Behind a vacuum chamber, a terminal at 768 V must be covered so that no finger reaches it when the cabinet is open for service, and the cover must come off with the cable left in place. Measured from the terminal's axis and the chamber's earthed back plate, the live rod ends 32 mm out, M4 studs 8 mm long stand 45 mm to either side and may stray slightly, and a fixed bracket that holds the cable closes the lower side: it is 66 mm wide, its outer face is 36 mm down, and it reaches 45.5 mm out. On one side a solenoid begins 39 mm from the axis and 41 mm behind the plate, and the cover is drawn off past it and out at the top, where the way is free; it may have at most 0.1 Ω to earth, and 200 are needed a year.

Since the bracket already closes one side and holds the cable, the guard needs only a roof and three walls. It lifts away after two nuts are undone.

It is cut by laser and folded from 1.5 mm 5052 aluminium, which bends well. The metal stays bare, so its two ears earth it through the plate and studs. Their 5.5 mm holes leave 0.75 mm round an M4 stud that has strayed.

The hood is 72 mm wide. Its side is 36 mm from the axis, which leaves 3 mm to pass the solenoid as it is drawn off. The ears reach 51 mm and can't pass it, so the guard is drawn only 36 mm out, clear of the studs and the rod but still short of the solenoid, and is then lifted. At 48 mm high, the roof's inside is 14.5 mm beyond the end of the live rod, and 1 mm clear of the bracket. The roof also reaches over the bracket's edge.

The walls stop short of each other at the corners, so the sheet can be folded without welding. The slits that remain are about 2 mm wide, far too narrow for a finger.

The part in OpenSCAD (millimetres):

```openscad
// Terminal guard. Its fourth wall is the gland bracket, so it comes off and leaves the cable in place.

$fn = 96;

STUD_HOLE = 5.5;
GUARD_W = 72;
GUARD_H = 48;
GUARD_T = 1.5;
GUARD_EAR = 16;
GUARD_STUD_U = 45;
eps = 0.01;

side = (GUARD_W - GUARD_T) / 2;
flat = GUARD_W / 2 - 2 * GUARD_T;
top = GUARD_H - GUARD_T / 2;

function unit(v) = v / norm(v);
function left(v) = [-v.y, v.x];
function reversed(list) = [for (i = [len(list) - 1 : -1 : 0]) list[i]];

// Arc of a square turn at p, from direction a to direction b; s is 1 on the left face, -1 on the right.
function bend(p, a, b, t, s) =
    let (
        centre = p + (b - a) * 1.5 * t,
        r = 1.5 * t - s * sign(a.x * b.y - a.y * b.x) * t / 2,
        steps = ceil($fn / 4)
    )
    [for (i = [0 : steps])
        let (angle = 90 * i / steps)
        centre - b * r * cos(angle) + a * r * sin(angle)];

// One face of the sheet, from end to end of its middle line.
function face(line, t, s) =
    let (
        n = len(line),
        dirs = [for (i = [0 : n - 2]) unit(line[i + 1] - line[i])]
    )
    concat(
        [line[0] + left(dirs[0]) * s * t / 2],
        [for (k = [1 : n - 2]) each bend(line[k], dirs[k - 1], dirs[k], t, s)],
        [line[n - 1] + left(dirs[n - 2]) * s * t / 2]
    );

// Sheet of thickness t along a middle line with square turns, bent to an inside radius of t.
module folded(line, t, width) {
    linear_extrude(height = width, center = true)
        polygon(concat(face(line, t, -1), reversed(face(line, t, 1))));
}

// The middle line of a hat section that stands on z = 0; height is to its top.
function hat(inside, height, ear, t) =
    let (side = (inside + t) / 2, top = height - t / 2)
    [[-side - ear, t / 2], [-side, t / 2], [-side, top],
     [side, top], [side, t / 2], [side + ear, t / 2]];

difference() {
    union() {
        rotate([90, 0, 0])
            folded(hat(GUARD_W - 2 * GUARD_T, GUARD_H, GUARD_EAR, GUARD_T), GUARD_T, 2 * flat);
        rotate([90, 0, 90])
            folded([[-GUARD_W / 2, top], [side, top], [side, 1]], GUARD_T, 2 * flat);
    }
    for (u = [-GUARD_STUD_U, GUARD_STUD_U])
        translate([u, 0, -eps])
            cylinder(d = STUD_HOLE, h = GUARD_T + 2 * eps);
}
```
